Design the red button that halts a robotic mower when slapped; 20,000 a year.

Datum: x from the drive axle tailward, y from the centre, z from the ground. The button swings on a 2.5 mm pin along y, at x −26, z 205, under a lid that ends at x −1.5. It may reach the pin only through two trenches 3.6 mm wide at y ±27, between their floor at z 190 and the lid, whose rear rim dips to z 208 when pressed, while its inside stays above z 211 over the pin. Its well runs from x −1 to 40, 106 mm wide, 73 at the back, floor z 188. Two springs, 9 mm outside, stand at (18, ±25) and must be held at z 215. Below them are 7.4 mm holes whose lower edges, at z 196.5, can stop the upward swing.

In a 17.5 mm hole at (22, 0) a 10 x 5 mm magnet, underside at z 180, must sink 4 mm. The springs push 7 to 12 N. It lives outdoors.

A button pushed straight down can jam when hit at one end. This one swings on two arms, 54 mm apart, so the magnet moves alike wherever the hand lands. It sits 48 mm behind the pin, so 4 mm needs 4.8°.

I mould it in red ASA as a hollow cap with 2.7 mm walls. The skirt ends at z 193.4. At 4.8° its rear edge, 65 mm from the pin, has dropped 5.4 mm and meets the floor of the well, so the button stops on solid plastic.

Two 6.2 mm posts pass through the springs and the holes. They lean as they sink, and at 4.8° each has moved 0.56 mm forward at the lower edge of its hole. That is all the gap a post in the middle of its hole would have, so it could rub or bind before the button is fully down. Both posts therefore stand 0.3 mm tailward of the holes' centres, at x 18.3, which leaves almost 0.3 mm at each end of the swing. Crossed ribs on them hold the springs at z 215, and a screw with a washer in each end stops the upward swing. A middle boss, 12.8 mm wide, takes the magnet in a 10.1 mm pocket, where glue holds it. The arms are 2.5 mm thick, which leaves about 0.5 mm each side in the trenches. Side pins core their eyes.

CAD program (FreeCAD, mm):

```python
"""Stop button."""

import math
import FreeCAD as App
import Part
from FreeCAD import Vector

CORE_DRAFT = 0.6
FILLET = 1.5
ROOT = 0.8
SEAT_T = 2.5  # thickness of the floor that each spring stands on
SMALL_PILOT = 2.3
SMALL_BOSS = 6.4
BIG_MAGNET_D = 10
BIG_MAGNET_H = 5
UP = Vector(0, 0, 1)
STOP_HINGE = (-26, 205)
STOP_T = 2.7
LID_PIN_D = 2.5
STOP_BASE = [(0.5, 52), (14, 52), (39, 36)]
STOP_TOP = [(5.5, 35.5, 227), (13, 36, 226), (36, 29, 222.7)]
STOP_SHOULDER = (208, 210, 215)
STOP_NOTCH = (27, 5, 2.5)  # half width, height, depth
STOP_WELL_Z, STOP_POST, STOP_GUIDE_Z, STOP_SEAT_Z = 188, (18.3, 25), 199, 215  # the posts lean forward as they sink, so they stand 0.3 behind the middle of their holes
STOP_POST_END = STOP_GUIDE_Z - SEAT_T
STOP_FOOT_Z = 193.4  # the rear edge meets the well's floor at the end of the swing
STOP_ARM_Y = 27
STOP_ARM_T = 2.5
STOP_MAGNET = (22, 180)  # x, z; south pole down


def tan(degrees):
    return math.tan(math.radians(degrees))


def both(points):
    """The points, and their mirror images on the other side of the mower."""
    return list(points) + [(p[0], -p[1]) + tuple(p[2:]) for p in reversed(points)]


def prism(x0, x1, y0, y1, start, end, draft):
    """A rectangle drawn at start and extruded to end, narrowing by the draft on the way."""
    wires = []
    for z, inset in ((start, 0), (end, (end - start) * tan(draft))):
        a, b, c, d = x0 + inset, x1 - inset, y0 + inset, y1 - inset
        wires.append(Part.makePolygon([Vector(a, c, z), Vector(b, c, z), Vector(b, d, z), Vector(a, d, z), Vector(a, c, z)]))
    return Part.makeLoft(wires, True, True)


def plate_along(points, y0, y1):
    """An outline of x and z, extruded from y0 to y1."""
    corners = [Vector(x, y0, z) for x, z in points]
    return Part.Face(Part.makePolygon(corners + corners[:1])).extrude(Vector(0, y1 - y0, 0))


def block(x0, x1, y0, y1, z0, z1):
    return Part.makeBox(x1 - x0, y1 - y0, z1 - z0, Vector(x0, y0, z0))


def peg(at, d, length, way=UP, draft=0):
    """A round boss or hole that has diameter d where it begins and widens by the draft along its way."""
    if draft:
        return Part.makeCone(d / 2, d / 2 + length * tan(draft), length, Vector(*at), way)
    return Part.makeCylinder(d / 2, length, Vector(*at), way)


def pilot(at, d, depth):
    """The cored hole for a screw that forms its own thread."""
    return peg(Vector(*at) - UP, d + 0.1, depth + 1, UP, -CORE_DRAFT)


def rounded(solid, radius, where):
    """The solid with a blend on each edge whose middle passes the test."""
    return solid.makeFillet(radius, [e for e in solid.Edges if where(e.CenterOfMass)])


def fin(points, y, thickness, root, tip):
    """A plate along the mower with this outline, thinning from its root to its tip."""
    plate = prism(-170, 170, y - thickness / 2, y + thickness / 2, root, tip, 0.6)
    shape = plate_along(points, y - 5, y + 5)
    shape = shape.makeFillet(0.8, [e for e in shape.Edges if e.BoundBox.YLength > 9])
    return plate.common(shape)


def stop_body(depth=0):
    (x0, _, z0), _, (x1, _, z1) = STOP_TOP
    shoulder = [(x + 0.3 * (x < 5) - 0.3 * (x > 30), y - 0.3, z) for (x, y), z in zip(STOP_BASE, STOP_SHOULDER)]
    points = [(x, y, STOP_WELL_Z - 2) for x, y in STOP_BASE], shoulder, STOP_TOP
    planes = [(Vector(x0, 0, z0), Vector(z0 - z1, 0, x1 - x0))]
    for low, high in zip(points, points[1:]):
        low, high = [[Vector(*p) for p in both(level)] for level in (low, high)]
        for i in range(len(low)):
            normal = (high[i] + high[i - 1] - low[i] - low[i - 1]).cross(low[i] - low[i - 1])
            planes.append((low[i], normal))
    body = block(-10, 50, -60, 60, STOP_WELL_Z - depth, 240)
    for point, normal in planes:
        normal.normalize()
        body = body.cut(Part.makeCylinder(300, 200, point - normal * depth, normal))
    return rounded(body.Solids[0], FILLET, lambda p: p.z > STOP_WELL_Z + 1)


half, height, deep = STOP_NOTCH
(x, _, z), inside, (hx, hz) = STOP_TOP[0], STOP_TOP[1][2] - STOP_T - 0.9, STOP_HINGE
arm = [(hx - 4.5, STOP_FOOT_Z - 2), (hx - 3.8, hz + 4), (hx + 4, hz + 4), (2, hz + 1), (2, STOP_FOOT_Z - 2)]

button = stop_body()
button = button.multiFuse([fin(arm, y, STOP_ARM_T, STOP_FOOT_Z - 1, hz + 5) for y in (STOP_ARM_Y, -STOP_ARM_Y)]).removeSplitter()
# the upright corners between the arms and the rear wall
button = rounded(button, 0.5, lambda p: STOP_FOOT_Z + 1 < p.z < hz and 0 < p.x < 2 and abs(abs(p.y) - STOP_ARM_Y) < STOP_ARM_T)
button = button.cut(peg((hx, -40, hz), LID_PIN_D + 0.3, 80, Vector(0, 1, 0)))
button = button.cut(plate_along([(x + deep, z + 0.5), (x - deep, z + 0.5), (x - deep, z - height)], -half, half))
button = button.cut(stop_body(STOP_T))
button = button.cut(block(-40, 50, -60, 60, 180, STOP_FOOT_Z))

for px, py in both([STOP_POST]):
    post = peg((px, py, STOP_POST_END), SMALL_BOSS - 0.2, inside + 1 - STOP_POST_END, UP, CORE_DRAFT)
    ribs = [prism(px - a, px + a, py - b, py + b, STOP_SEAT_Z, inside + 1.1, -0.7) for a, b in ((5.5, 0.6), (0.6, 5.5))]
    button = button.fuse(post).removeSplitter()
    button = button.multiFuse(ribs).removeSplitter()
    button = button.cut(pilot((px, py, STOP_POST_END), SMALL_PILOT, inside - STOP_POST_END))

mx, mz = STOP_MAGNET
button = button.fuse(peg((mx, 0, mz), BIG_MAGNET_D + 2.8, inside + 0.6 - mz, UP, CORE_DRAFT)).removeSplitter()
# the root of the magnet's boss
button = rounded(button, ROOT, lambda p: p.z > inside - 2 and math.hypot(p.x - mx, p.y) < BIG_MAGNET_D / 2)
core = rounded(peg((mx, 0, mz), BIG_MAGNET_D - 0.8, inside - 1 - mz, UP, -CORE_DRAFT), FILLET, lambda p: p.z > inside - 1.1)
button = button.cut(peg((mx, 0, mz - 1), BIG_MAGNET_D + 0.1, BIG_MAGNET_H + 1))
button = button.cut(core)

result = button.removeSplitter()
Part.show(result)
```
